A 500 g toy robot drives on two wheels over classroom floors, and this part gives it grip. All positions are from the wheel's axis and middle plane.

- The rim has a seat of 25.5 mm radius on each side, from 12.7 to 14.7 mm off the middle plane. Between the seats a ridge rises to a radius of 26.7 mm.
- The axle runs 33 mm above the floor.
- On the inner side, from a radius of 24 mm outward, the gearmotor's case comes within 19.8 mm of the middle plane.
- It carries 38 N when a hand presses on one side of the robot's back, and passes 0.11 N m when the motor stalls.
- The robot turns by driving its wheels at different speeds, so the tread also scrubs sideways.
- A child puts it on and takes it off without tools or glue.
- At most 30 g each; 20,000 a year.

Natural rubber grips smooth floors and stretches over the rim by hand. The beads have a free radius of 24.95 mm, so the seats stretch them by 2.2 percent, and the ridge between them keeps the tyre in place.

The tyre is 66 mm across and 30 wide. It is hollow, with a 2.6 mm tread on 2.2 mm side walls. Filled down to the ridge it would gain about 15 g and pass the limit.

The crown falls by 1.2 mm toward the shoulders, so the tyre rests mainly on its middle and scrubs less in a turn. The tread has 24 stepped grooves, 0.7 mm deep. A groove round the middle is 1 mm deep and leaves 1.6 mm of rubber under it.

The stepped grooves would lock in a two-part mould. Four segments form the tread and draw back outward, and the soft tyre is then stripped off its core.

CAD program (CadQuery, mm):

```python
"""Tyre."""

import math

import cadquery as cq

TYRE_R = 33
TYRE_W = 30
TYRE_CROWN, TYRE_SHOULDER = 1.2, 2
TREAD_T, SIDEWALL_T = 2.6, 2.2
TREAD_PITCHES, TREAD_DEPTH, TREAD_GROOVE, TREAD_STEP = 24, 0.7, 3.2, 2.3
TREAD_STEP_AT = (6.5, 9.5)
CENTRE_GROOVE = 1.4
RIM_R = 25.5
BEAD_STRETCH = 0.55


def tread_line(lower, side):
    """The crown from side to side as radius and height, so much under the tread."""
    crown_r = (TYRE_CROWN**2 + (TYRE_W / 2) ** 2) / (2 * TYRE_CROWN)
    z = TYRE_W / 2 - side
    r = TYRE_R - lower
    shoulder = r - crown_r + math.sqrt(crown_r**2 - z**2)
    return [(shoulder, -z), (r, 0), (shoulder, z)]


def tyre_ring(lower, side, radius, foot):
    crown_line = tread_line(lower, side)
    bottom, _, top = crown_line
    section = (
        cq.Sketch()
        .arc(*crown_line)
        .segment(top, (foot, top[1]))
        .segment((foot, top[1]), (foot, bottom[1]))
        .segment((foot, bottom[1]), bottom)
        .assemble()
    )
    if radius:
        section = section.vertices(">X").fillet(radius).reset()
    return cq.Workplane("XZ").placeSketch(section).revolve(360, (0, 0, 0), (0, 1, 0))


a, b = TREAD_STEP_AT
edge, low = TYRE_W / 2 - 0.1, TREAD_GROOVE - TREAD_STEP
half = [(0, -edge), (0, -a), (-TREAD_STEP, -a), (-TREAD_STEP, a), (0, a), (0, edge)]
groove = (
    cq.Workplane("YZ")
    .workplane(offset=TYRE_R - 4)
    .polyline([(TREAD_GROOVE, -edge), (TREAD_GROOVE, -b), (low, -b), (low, b), (TREAD_GROOVE, b), (TREAD_GROOVE, edge)] + half[::-1])
    .close()
    .extrude(5)
    .cut(tyre_ring(TREAD_DEPTH, 0, 0, RIM_R))
)

centre_groove = (
    cq.Workplane("XZ")
    .moveTo(TYRE_R, 0)
    .rect(2 * TREAD_DEPTH + 0.6, CENTRE_GROOVE)
    .revolve(360, (0, 0, 0), (0, 1, 0))
)

tyre = (
    tyre_ring(0, 0, TYRE_SHOULDER, RIM_R - BEAD_STRETCH)
    .cut(tyre_ring(TREAD_T, SIDEWALL_T, 1, RIM_R - 1))
    .cut(centre_groove)
)
for i in range(TREAD_PITCHES):
    tyre = tyre.cut(groove.rotate((0, 0, 0), (0, 0, 1), (i + 0.5) * 360 / TREAD_PITCHES))

result = tyre
```
